Front half of a toy robot's upper arm; one design serves both arms, 40,000 a year. Datum: the shoulder pivot's centre, y up, z to the rear. The halves meet at z = 0.

**Shoulder.** The arm's tongue turns from 25° to 90° in a 6.5 mm slot in a 19.2 mm ball, on a 4.6 mm pivot along z.

**Elbow.** The axis runs sideways at y = −43.6. The arm ends between two discs, 20.4 mm across and 7.9 mm apart. A gear's shaft, 5.54 mm round with flats 4.04 mm apart facing up and down, must be driven by the arm. Over its 7.9 mm length it tapers to 5.4 mm round and 3.9 mm across the flats.

**Rear half.** It has 3 mm sockets, 0.8 mm deep, at x = ±3.7, y = −23, with 1.6 mm holes behind them.

**Lead.** Three 0.6 mm wires enter sideways at y = −6.3 and leave below the elbow axis.

Held level with its load, the arm puts 0.06 N m on the shoulder. Indoor use.

Splitting the arm lengthwise lets the lead be laid in before it closes, and both halves then mould in ABS with a straight pull.

Each half carries 3.2 mm of the shoulder tongue, 6.4 mm together in the 6.5 mm slot. The tongue is 10 mm wide. Where the lead enters, each half is still 2.4 mm thick; even if the halves slide on each other, 60 N mm ÷ (2 × 10 × 2.4² ÷ 6) gives about 3 MPa, which is low for ABS.

The elbow end is a drum 20 mm across. Its faces lean 2° for draft, so it is 7.4 mm wide at the axis and 6.7 mm at the rim, 0.25 to 0.6 mm clear of each disc. The neck just above it is up to 7.5 mm wide and 0.2 mm clear. The drum is hollow, with 1.8 mm cheeks. Their hole has flats 4.02 mm apart, so the gear's shaft, 4.03 mm where it enters, is a light push fit in the first cheek and turns with the arm; in the second it has about 0.1 mm of play.

Between the ends the arm is about 12.5 mm wide, with a bore of just over 9 mm inside for the lead. Two short pegs enter the rear half's sockets and hold 1.4 mm screws, so the same features locate and fasten.

The part in FreeCAD (millimetres):

```python
"""Upper arm front."""

import math
import FreeCAD as App
import Part
from FreeCAD import Vector

WALL = 1.8
SKIN_DRAFT = 1.5
DRAFT = 0.6
SMALL_SCREW = 1.4
PILOT = 0.79
GLUE_GAP = 0.1
RUN = 0.2
HUB_D = 5.5
HUB_FLATS = 4
BALL_R = 9.6
TONGUE_T, TONGUE_W, TONGUE_R, PIVOT_D = 6.4, 10, 5.6, 4.6
ARM_L, ARM_SCREWS = 43.6, [(-3.7, -23), (3.7, -23)]
ARM_ROWS = [(-38.6, -6.4, 6.4, 6.1, 6.1), (-22, -6.3, 6.3, 6, 6), (-8.4, -6.1, 6.1, 5.9, 5.9)]  # y, x0, x1, rear, front
ELBOW_R = 10.2
ELBOW_TONGUE = 7.4
BOTH = (1, -1)


def sin(a):
    return math.sin(math.radians(a))


def cos(a):
    return math.cos(math.radians(a))


def tan(a):
    return math.tan(math.radians(a))


def block(x0, x1, y0, y1, z0, z1):
    return Part.makeBox(x1 - x0, y1 - y0, z1 - z0, Vector(x0, y0, z0))


def peg(d, z0, z1, at=(0, 0), draft=DRAFT):
    """A round of diameter d at z0, slimmer at z1 by the draft, or wider if that is negative."""
    h, base, way = abs(z1 - z0), Vector(*at, z0), Vector(0, 0, math.copysign(1, z1 - z0))
    if draft:
        return Part.makeCone(d / 2, d / 2 - h * tan(draft), h, base, way)
    return Part.makeCylinder(d / 2, h, base, way)


def rod(d, z0, z1, at=(0, 0)):
    return peg(d, z0, z1, at, 0)


def dowel_peg(hole, root, tip, at, play=GLUE_GAP):
    """A locating peg for that hole, with a lead-in."""
    neck = tip + math.copysign(0.4, root - tip)
    return rod(hole - play, root, neck, at).fuse(peg(hole - play, neck, tip, at, 35))


def lying(axis, *profile):
    """A profile of (along, r), revolved about X or Y in the parting plane. Its end faces and shoulders lean for draft."""
    p = [list(c) for c in profile]
    way = math.copysign(1, sum(a[0] * b[1] - a[1] * b[0] for a, b in zip(profile, profile[1:] + profile[:1])))
    for k, (a, b) in enumerate(zip(profile, profile[1:] + profile[:1])):
        if a[0] == b[0]:
            p[(k + (b[1] > a[1])) % len(p)][0] -= way * (b[1] - a[1]) * tan(2)
    points = []
    for a, b in zip(p, p[1:] + p[:1]):
        points.append(Vector(a[0], a[1], 0))
        if (a[1] == 0) != (b[1] == 0):  # a small flat in the middle of each end
            points.append(Vector((a if a[1] == 0 else b)[0], 0.4, 0))
    face = Part.Face(Part.makePolygon(points + points[:1]))
    solid = face.revolve(Vector(0, 0, 0), Vector(1, 0, 0), 360)
    return solid if axis == "X" else solid.rotated(Vector(0, 0, 0), Vector(0, 0, 1), 90)


def bore(axis, d, a0, a1):
    """A plain round along X or Y in the parting plane."""
    return lying(axis, (a0, 0), (a1, 0), (a1, d / 2), (a0, d / 2))


def pilot(at, mouth, end, d, share=PILOT):
    return peg(share * d, mouth, end, at)


def even(rows, count):
    """Rows at even steps on curves that pass through the given ones without overshooting."""
    steps = [math.hypot(b[0] - a[0], max(abs(v - u) for u, v in zip(a[1:], b[1:]))) for a, b in zip(rows, rows[1:])]
    rates = [[(v - u) / h for u, v in zip(a, b)] for a, b, h in zip(rows, rows[1:], steps)]
    slopes = [rates[0], *([2 * p * q / (p + q) if p * q > 0 else 0 for p, q in zip(a, b)] for a, b in zip(rates, rates[1:])), rates[-1]]
    for i in range(count):
        s, k = i * sum(steps) / (count - 1), 0
        while k < len(steps) - 1 and s > steps[k]:
            s, k = s - steps[k], k + 1
        t, h = s / steps[k], steps[k]
        yield [(1 + 2 * t) * (1 - t) ** 2 * a + t * (1 - t) ** 2 * h * p + t * t * (3 - 2 * t) * b + t * t * (t - 1) * h * q
               for a, b, p, q in zip(rows[k], rows[k + 1], slopes[k], slopes[k + 1])]


def spline(points, start, end):
    """A cubic spline through the points at parameters 0, 1, 2..., with these exact derivatives at its ends."""
    last = len(points) - 1
    shares, slopes = [0.0], [start]
    for i in range(1, last):
        share = 1 / (4 - shares[-1])
        slopes.append(((points[i + 1] - points[i - 1]) * 3 - slopes[-1]) * share)
        shares.append(share)
    slopes.append(end)
    for i in range(last - 1, 0, -1):
        slopes[i] = slopes[i] - slopes[i + 1] * shares[i]

    after = [p + m * (1 / 3) for p, m in zip(points, slopes)]
    before = [p - m * (1 / 3) for p, m in zip(points, slopes)]
    poles = [points[0], after[0], *(after[i] * 2 - before[i + 1] for i in range(1, last)), before[-1], points[-1]]
    curve = Part.BSplineCurve()
    curve.buildFromPolesMultsKnots(poles, [4] + [1] * (last - 1) + [4], [float(k) for k in range(last + 1)], False, 3)
    return curve.toShape()


def limb(rows, n):
    """The front half of a sculpted limb along Y, below z = 0; n is how full its section is.
    Both ends lean for draft."""
    y0, y1, wires = rows[0][0], rows[-1][0], []
    for y, x0, x1, rear, front in even(rows, min(3 * len(rows) - 4, 18)):
        f, mid, a, b = (y - y0) / (y1 - y0), (x0 + x1) / 2, (x1 - x0) / 2, front
        tip = (1 - 2 * f) * tan(1)
        reach = [(cos(t), sin(t), (abs(cos(t)) ** n + abs(sin(t)) ** n) ** (-1 / n)) for t in range(0, 181, 15)]
        points = [Vector(mid + (a - b * s * r * tan(SKIN_DRAFT)) * c * r, y + tip * b * s * r, -b * s * r) for c, s, r in reach]
        ways = [Vector(-b * tan(SKIN_DRAFT), way * tip * b, -way * b) * math.radians(15) for way in BOTH]
        wires.append(Part.Wire([spline(points, *ways), Part.makeLine(points[-1], points[0])]))
    return Part.makeLoft(wires, True, False, False, 8)


def elbow_drum(r, half):
    return bore("X", 2 * r, -half, half).translated(Vector(0, -ARM_L, 0))


def arm_clearances():
    """Room for the shoulder ball and the two elbow discs."""
    discs = [bore("X", 2 * ELBOW_R + 0.6, s * (ELBOW_TONGUE / 2 - 0.3), s * 12).translated(Vector(0, -ARM_L, 0)) for s in BOTH]
    return [peg(2 * BALL_R + 0.3, 1, -8, draft=-DRAFT), *discs]


def arm_hollows():
    """The tube, the elbow tongue's hollow, and the cable's ways in and out."""
    tube = lying("Y", (-10.4, 0), (11, 0), (11, 4.6), (-8.4, 4.8), (-10.4, 2.4)).translated(Vector(0, -22.6, 0))
    tube = tube.cut([peg(4.7, 1, -7, at, -DRAFT) for at in ARM_SCREWS])

    slot = block(-6, 6, -7.6, -5, -0.8, 0.8)
    slot = slot.makeFillet(0.78, [e for e in slot.Edges if e.BoundBox.XLength > 11])

    hub = Part.makeCylinder((HUB_D + 0.04) / 2, 10, Vector(-5, -ARM_L, 0), Vector(1, 0, 0))
    flats = (HUB_FLATS + 0.02) / 2
    hub = hub.common(block(-6, 6, -ARM_L - flats, -ARM_L + flats, -5, 5))

    return [tube, elbow_drum(ELBOW_R - 1.5, ELBOW_TONGUE / 2 - WALL), block(-0.9, 0.9, -ARM_L + 7, -6, -0.8, 1),
            slot, block(-5, 5, -ARM_L - 8, -ARM_L - 4.4, -1.6, 1), hub]


def arm_half():
    half = limb(ARM_ROWS, 2.8)
    half = half.cut(arm_clearances())
    drum = elbow_drum(ELBOW_R - 0.2, ELBOW_TONGUE / 2).common(block(-120, 120, -120, 120, -120, 0))
    half = half.fuse(drum).removeSplitter()
    tongue = rod(2 * TONGUE_R, -TONGUE_T / 2, 0).fuse(block(-TONGUE_W / 2, TONGUE_W / 2, -11, 0, -TONGUE_T / 2, 0))
    half = half.fuse(tongue.removeSplitter()).removeSplitter()
    return half.cut([*arm_hollows(), rod(PIVOT_D + RUN, -4, 4)])


piece = arm_half()
piece = piece.fuse([dowel_peg(3, 0, 0.7, at) for at in ARM_SCREWS]).removeSplitter()
piece = piece.cut([pilot(at, 0.7, -4, SMALL_SCREW) for at in ARM_SCREWS])

result = piece.removeSplitter()
Part.show(result)
```
